This is the upright of a floor-mounted, hand-guided lifting arm. It joins the foot flange to the flange that carries the slewing bearing. Heights are from its lower end.
- The two flange faces that it joins are 706 mm apart.
- Foot bolts: the inner edges of their heads are 94 mm from the axis.
- A bearing housing of 111.8 mm diameter hangs 20 mm into the upper end.
- A 10 mm air tube enters through the wall at 270 mm, 35° round from the middle of the air unit's pad (anticlockwise from above), and runs up inside. Its push-in grommet needs a 16 mm hole and a wall of no more than 5 mm.
- Bending moment 2,330 Nm from any side. The load 2.54 m out should sink less than 10 mm from the column's bending.
- Indoors, dusty. 40 a year.

The moment can come from any side, so a round tube suits: it is equally stiff all round and leaves room for the air line. I take 127 x 4.5 mm tube in S235, which welds readily. Its bore of 118 mm clears the hanging housing by 3 mm all round, and its outside stays 30 mm inside the bolt heads.

The section modulus is 51 cm³, so 2,330 Nm gives 45 MPa. At the edge of the 16 mm hole the stress may be three times that, about 140 MPa, still under the yield of 235. The tube's top leans 2,330 Nm x 706 mm / EI = 0.0024 rad, which lets the load sink 6 mm.

The tube is sawn square to 706 mm and the grommet hole is drilled. Nothing else needs machining, because the flanges carry the accurate faces.

The model, in OpenSCAD:

```openscad
// Column, with its lower end on z = 0. Angles run anticlockwise from the x axis; the middle of the air unit's pad is at 81 degrees.

$fn = 192;

GROMMET_HOLE = 16;
FLOOR_T = 20;
FOOT_T = 20;
COLUMN_D = 127;
COLUMN_WALL = 4.5;
FLANGE_T = 18;
FLANGE_Z = 764;
COLUMN_Z = FLOOR_T + FOOT_T;
COLUMN_L = FLANGE_Z - FLANGE_T - COLUMN_Z;
AIR_HOLE_TURN = 116;
AIR_HOLE_Z = 310;
eps = 0.1;

// Places at radius r and height z, with their z pointing outwards.
module radial(r, z, angles) {
    for (a = angles)
        rotate([0, 0, a])
            translate([r, 0, z])
                rotate([0, 90, 0])
                    children();
}

// A hole through one wall, going in against its place's z.
module pierced(d, depth) {
    translate([0, 0, -depth])
        cylinder(d = d, h = depth + eps);
}

difference() {
    linear_extrude(COLUMN_L)
        difference() {
            circle(d = COLUMN_D);
            circle(r = COLUMN_D / 2 - COLUMN_WALL);
        }
    radial(COLUMN_D / 2, AIR_HOLE_Z - COLUMN_Z, [AIR_HOLE_TURN])
        pierced(GROMMET_HOLE, 2 * COLUMN_WALL);
}
```
